This disc shuts a 500 mm vacuum port against 1 bar from either side, 50 a year. It slides in a case 534.6 mm wide inside, then moves 4.2 mm square onto a flat seat, 502 to 524 mm in diameter, where it stops 0.1 mm short with a 500 × 7 mm O-ring squeezed between. Four toggles, 12.3 mm thick with ends of 10.5 mm radius, push from behind on 10 mm pins, 40 mm long, 194 mm to each side of the centre and 122 mm above and below, with 8.3 kN each at worst; a 12 mm post, pressed in 16 mm deep and 227.6 mm below the centre, locates the gate, which works any way up, at 1e-9 mbar and through bakes at 150 °C.

Away from its seat the O-ring faces open space, so it sits in a dovetail that keeps it from dropping or being pulled out. The groove is 5.2 mm deep on a 512 mm circle. With the 0.1 mm gap, the 7 mm cord is squeezed into 5.3 mm, or 24%. Small holes vent the groove on both sides of the ring.

I turn the disc from 304, 528 mm across, which leaves 3.3 mm to the case at each side. It is 24 mm thick, with a 6 mm relief in the back that saves 3.8 kg and a 1 mm dish in front. With the rim on the seat, the 17 mm centre reaches 1.24 × 0.1 × 256² / 17² = 28 MPa.

The toggles enter 20 mm deep pockets, which clear their ends by 0.5 mm and leave a 4 mm floor. Their pins go in from flats milled near the rim, so the drill starts square, and M12 set screws close the holes.

CAD program (CadQuery, mm):

```python
"""Gate. The back lies on z = 0."""

from math import radians, tan
import cadquery as cq

CORE = {5: 4.2, 6: 5, 8: 6.8, 10: 8.5, 12: 10.2, 16: 14}
RUN_OUT = 3
FLANGE_D = 610
BOLT = 12
PORT_Z = FLANGE_D / 2
CASE_Z = 14
EDGE_T = 12.7
PIN = 12
GATE_PIN = 10
GATE_PIN_L = 40
LINK_T = 12.3
LINK_GAP = 1
SLOT = LINK_T + 2 * LINK_GAP
DISH_D, DISH_H = 350, 1
GATE_D = 528
GATE_T = 24
RELIEF_D = 320
RELIEF_H = 6
DOVE_R, DOVE_MOUTH, DOVE_H, DOVE_ANGLE = 256, 5.4, 5.2, 55  # squeezes the ring 24%, and 26% at the metal stop
DOVE_LIP_R, DOVE_ROOT_R, VENT, FACE_VENT, FACE_VENT_R, DOVE_VENT_H = 0.4, 0.8, 2, 1.5, 250.7, 4
GATE_PIN_Z, POCKET_L, POCKET_H, NOTCH_X, NOTCH_W, NOTCH_H = 9, 42, 20, 226, 18, 17
PLUG_L, PLUG_DEPTH = 12, 15
GATE_HOLE_L = PLUG_L + GATE_PIN_L  # the set screw is tightened on a pin that bottoms
TOGGLE_X = 194
TOGGLE_Z = 122
ANVIL_H = 12.7
POST_Z = 38
POST_DEPTH = 16
PLUNGER_Z = CASE_Z + EDGE_T + ANVIL_H

PIN_VENT_X = NOTCH_X - GATE_HOLE_L + VENT


def dovetail():
    """Section of the gate's groove, x the radius. The rounded lips leave 6.1 for the cord of 7, which has room to swell in a bake."""
    mouth = DOVE_MOUTH / 2
    flank = [(mouth + DOVE_H / tan(radians(DOVE_ANGLE)), -DOVE_H), (mouth, 0), (mouth + 1, 0), (mouth + 1, 1)]
    points = [(DOVE_R + side * half, GATE_T + up) for side in (1, -1) for half, up in flank[::side]]
    lips = cq.selectors.BoxSelector(
        (DOVE_R - mouth - 0.5, GATE_T - 0.5, -1), (DOVE_R + mouth + 0.5, GATE_T + 0.5, 1)
    )
    return (
        cq.Sketch()
        .polygon(points + points[:1])
        .vertices("<Y").fillet(DOVE_ROOT_R)
        .reset()
        .vertices(lips).fillet(DOVE_LIP_R)
        .reset()
    )


p = cq.Workplane("XY").circle(GATE_D / 2).extrude(GATE_T).edges("%CIRCLE").chamfer(0.5)
p = p.cut(cq.Workplane("XY").circle(RELIEF_D / 2).extrude(RELIEF_H))
p = p.cut(cq.Workplane("XY", origin=(0, 0, GATE_T)).circle(DISH_D / 2).extrude(-DISH_H))
p = p.cut(cq.Workplane("XZ").placeSketch(dovetail()).revolve(360, (0, 0, 0), (0, 1, 0)))

# vents outside the ring
dove_vent = (
    cq.Workplane("XZ", origin=(0, -DOVE_R, GATE_T - DOVE_VENT_H))
    .circle(VENT / 2)
    .extrude(GATE_D / 2 - DOVE_R)
)
p = p.cut(dove_vent).cut(dove_vent.mirror("XZ"))

# and inside it, to the port
p = p.cut(
    cq.Workplane("XY", origin=(0, 0, GATE_T))
    .pushPoints([(FACE_VENT_R, 0), (-FACE_VENT_R, 0)])
    .circle(FACE_VENT / 2)
    .extrude(-DOVE_VENT_H)
)

# pockets for the toggles
p = p.cut(
    cq.Workplane("XY")
    .rarray(2 * TOGGLE_X, 2 * TOGGLE_Z, 2, 2)
    .rect(SLOT, POCKET_L)
    .extrude(POCKET_H)
    .edges("|Z").fillet(4)
)

# flats where the pins go in
p = p.cut(
    cq.Workplane("XY")
    .rarray(2 * NOTCH_X + 30, 2 * TOGGLE_Z, 2, 2)
    .rect(30, NOTCH_W)
    .extrude(NOTCH_H)
    .edges("|Z").fillet(3)
)

for d, depth in [(BOLT, PLUG_DEPTH), (CORE[BOLT], PLUG_DEPTH + RUN_OUT), (GATE_PIN, GATE_HOLE_L)]:
    holes = (
        cq.Workplane("YZ", origin=(NOTCH_X, 0, GATE_PIN_Z))
        .pushPoints([(-TOGGLE_Z, 0), (TOGGLE_Z, 0)])
        .circle(d / 2)
        .extrude(-depth)
    )
    p = p.cut(holes).cut(holes.mirror("YZ"))

p = p.cut(
    cq.Workplane("XY")
    .rarray(2 * PIN_VENT_X, 2 * TOGGLE_Z, 2, 2)
    .circle(VENT / 2)
    .extrude(GATE_PIN_Z)
)
p = p.cut(
    cq.Workplane("XY", origin=(0, PLUNGER_Z + POST_Z - PORT_Z, 0))
    .circle(PIN / 2)
    .extrude(POST_DEPTH + RUN_OUT / 2)
)

result = p
```
